Plate racks are lifted on and off a turntable by hand. I need the piece that puts each rack back in the same place.

The rack's foot is aluminium, 123 mm deep, 88 mm wide and 8 mm thick. It will get a slot 0.2 mm wider and 0.6 mm longer than your part, opened out to 24 mm across over the last 6 mm at each end. The turntable is 12 mm aluminium and can be drilled and tapped. A pin beside your part, 4 mm high, keeps a rack that is turned round from seating. A plate in the rack reaches up to 68 mm from the slot's middle, and its end may be out by 0.46 mm sideways in all, with other errors to share that.

The user lowers the rack without seeing the slot. A moving blade passes 9 mm above the turntable. Sideways push is at most 5 N. Racks come back from sterilising, and the turntable is wiped with ethanol. Nine per machine, 1,350 a year.

A long key holds the rack in both directions and keeps it from twisting. Between its wide ends the slot guides the key over 88.6 mm. With 0.2 mm of play over that length the rack can turn 0.00226 rad, which moves the plate's end 0.15 mm. A key half as long would be guided over only 38.6 mm, which would move the end 0.35 mm and use three quarters of the 0.46 mm.

The section is 14 x 8 mm. At 8 mm it fills the foot's thickness and passes 1 mm under the blade.

It is stainless 303, since aluminium would wear where racks drop on it every day, and 303 drills easily. Flat bar sawn to length needs no milling on its sides.

All top edges have a 1 mm chamfer that leads the slot on. Two M3 screws, 50 mm apart, are countersunk so that their heads stay clear of the blade.

CAD program (OpenSCAD, mm):

```openscad
// Locating strip.

$fn = 96;

STRIP_L = 100;
STRIP_W = 14;
STRIP_T = 8;
STRIP_PITCH = 50;
STRIP_LEAD = 1;
CLEAR_3 = 3.4;
COUNTERSINK_3 = 6.72;
eps = 0.01;

// Block standing on z = 0, with its top edges chamfered
module chamfered_block(l, w, t, lead) {
    hull() {
        translate([-l / 2, -w / 2, 0])
            cube([l, w, t - lead]);
        translate([-l / 2 + lead, -w / 2 + lead, 0])
            cube([l - 2 * lead, w - 2 * lead, t]);
    }
}

// Through hole with a 90 degree countersink, going down from z = 0
module countersunk_hole(d, sink_d, depth) {
    sink = (sink_d - d) / 2;
    translate([0, 0, -depth - eps])
        cylinder(h = depth + 2 * eps, d = d);
    translate([0, 0, -sink])
        cylinder(h = sink + eps, r1 = d / 2, r2 = sink_d / 2 + eps);
}

difference() {
    chamfered_block(STRIP_L, STRIP_W, STRIP_T, STRIP_LEAD);
    for (x = [-STRIP_PITCH / 2, STRIP_PITCH / 2])
        translate([x, 0, STRIP_T])
            countersunk_hole(CLEAR_3, COUNTERSINK_3, STRIP_T);
}
```
